Elbow shaft of a hand-placed medical arm, 60 a year. It joins the forearm to its bearings and brake. Distances run from the forearm plate's outer face inward.

- Forearm plate: 8 mm thick, bore 28.6 mm, six M4 threads on a 37 mm circle.
- Bearings: 25 x 37 x 7 mm at 11.5 to 18.5, and 17 x 26 x 5 mm at 62.5 to 67.5.
- A brake with a 35 mm bore surrounds the shaft from 18.5. It and the 25 mm bearing are already in place when the shaft goes in.
- Its hub, bore 25.02 mm, sits from 19.5 to 48.7 on an 8 x 5 x 25 mm key and is held by a 25 mm retaining ring. A 1 mm shim lies between the 25 mm bearing and the hub. The hub also carries the crank pin of the elbow's balance spring.
- A 5 mm cable with a small plug passes through the shaft and bends sharply at the forearm end.
- Loads: 22 Nm of brake torque and up to 9 Nm from the balance spring, together 31 Nm; up to 20 Nm of bending from side pushes.
- Closed housing, 140° of slow travel.

The cable decides the core: a 12 mm bore lets the plug through edgewise, and a cone opening to 20 mm spares the cable at the bend. What is left must carry the brake, so I turn it from 7075 on a centre.

At the 25 mm bearing, 20 Nm of bending gives 20,000 / 1,450 = 14 MPa, and the 31 Nm of brake and spring adds under 11 MPa of shear. The key carries 31 / 0.0125 = 2,480 N. Its seat is 3.1 mm deep, which leaves 3.4 mm of wall over the bore.

A fitted key wouldn't pass the 25 mm bearing, and the brake covers its seat once the shaft is in, so the keyway runs out toward the free end and the key slides in afterwards. The hub bears on two 4 mm lands with a relief of 24.6 mm between them, which eases fitting and pulling.

A 48 x 5 mm flange takes six countersunk M4 screws, and the 28.56 mm shoulder centres the forearm plate and stops the first bearing.

The model, in FreeCAD:

```python
"""Elbow shaft. Z runs inward along its axis, and the forearm plate's outer face lies at Z = -66."""

import math
import FreeCAD as App
import Part
from FreeCAD import Vector

BRAKE_LENGTH = 27.7    # the brake round the shaft
HUB_BORE, HUB_THICK = 25, 6
KEY_WIDTH, KEY_DEPTH, KEY_LENGTH = 8, 3.1, 25
HUB_SHOULDER, HUB_GROOVE, HUB_LAND, HUB_RELIEF = 28.56, 23.9, 4, 24.6    # on its shaft, which bears on a short land at each end of the hub
SHIM_T = 1
RING_RECESS = 3.5
A3_BRAKE_Y = -47.5
A3_FLANGE = 48
A3_FLANGE_T = 5
KEYWAY_RUN_OUT = 10
BRACKET_UNDER = -3.5
FORE_NEAR = -66
CLEARANCE = {4: 4.5}
LEAD_IN = 0.4
A3_SCREW_CIRCLE = 37

# From the back of the brake to the face of the hub that the retaining ring bears on.
HUB_END = BRAKE_LENGTH + HUB_THICK - RING_RECESS


def ring(diameter, count, z):
    angles = [math.radians(k * 360 / count) for k in range(count)]
    return [Vector(diameter / 2 * math.cos(a), diameter / 2 * math.sin(a), z) for a in angles]


def steps(start, *rest):
    """A stepped profile as (diameter, z) points, from (diameter, where it ends) pairs."""
    ends = [start, *(z for _, z in rest)]
    return [(d, z) for (d, _), a, b in zip(rest, ends, ends[1:]) for z in (a, b)]


def half_section(outside, inside, lead=LEAD_IN):
    """The section that is revolved about Z, with a lead-in on each square outside edge. Both profiles rise in z."""
    corners, points = [Vector(d / 2, z, 0) for d, z in outside + inside[::-1]], []
    for before, here, after in zip(corners[-1:] + corners[:-1], corners, corners[1:] + corners[:1]):
        a, b = here - before, after - here
        if min(a.Length, b.Length) >= 1.4 and a.cross(b).z > 0.99 * a.Length * b.Length:
            points += [here - a * (lead / a.Length), here + b * (lead / b.Length)]
        else:
            points.append(here)
    points = [Vector(p.x, 0, p.y) for p in points]
    return Part.Face(Part.makePolygon(points + points[:1]))


def hub_seat(brake_back):
    """The bearing's shoulder, the seat of bearing and hub, and the ring groove."""
    groove = brake_back + HUB_END
    return ((HUB_SHOULDER, brake_back - 7), (HUB_BORE, brake_back + SHIM_T + HUB_LAND), (HUB_RELIEF, groove - HUB_LAND), (HUB_BORE, groove),
            (HUB_GROOVE, groove + 1.3), (HUB_BORE, groove + RING_RECESS))


def elbow_shaft_section():
    start, end = FORE_NEAR - A3_FLANGE_T, BRACKET_UNDER + 5.5
    return half_section(
        steps(start, (A3_FLANGE, FORE_NEAR), *hub_seat(A3_BRAKE_Y), (18.6, BRACKET_UNDER), (17, end)),
        [(20, start), (12, start + 4), (12, end)])


def keyway(brake_back, run_out):
    """The keyway runs out at the shaft's end, and the key lies against the retaining ring."""
    x, y = HUB_BORE / 2 - KEY_DEPTH, KEY_WIDTH / 2
    middle = brake_back + HUB_END - 0.1 - KEY_LENGTH / 2
    low = middle - (KEY_LENGTH - KEY_WIDTH) / 2
    high = middle + (KEY_LENGTH - KEY_WIDTH) / 2 + run_out
    sides = Part.makePolygon([Vector(x, y, low), Vector(x, y, high), Vector(x, -y, high), Vector(x, -y, low)])
    round_end = Part.Arc(Vector(x, -y, low), Vector(x,0, low - y), Vector(x, y, low)).toShape()
    return Part.Face(Part.Wire(sides.Edges + [round_end])).extrude(Vector(5, 0, 0))


shaft = elbow_shaft_section().revolve(Vector(0, 0, 0), Vector(0, 0, 1), 360)
shaft = shaft.cut(keyway(A3_BRAKE_Y, KEYWAY_RUN_OUT))

# Countersunk M4 screws through the flange
screw = 4
for place in ring(A3_SCREW_CIRCLE, 6, FORE_NEAR - A3_FLANGE_T):
    shaft = shaft.cut(Part.makeCylinder(CLEARANCE[screw] / 2, A3_FLANGE_T + 0.5, place))
    shaft = shaft.cut(Part.makeCone(1.12 * screw, 0, 1.12 * screw, place))

result = shaft
Part.show(result)
```
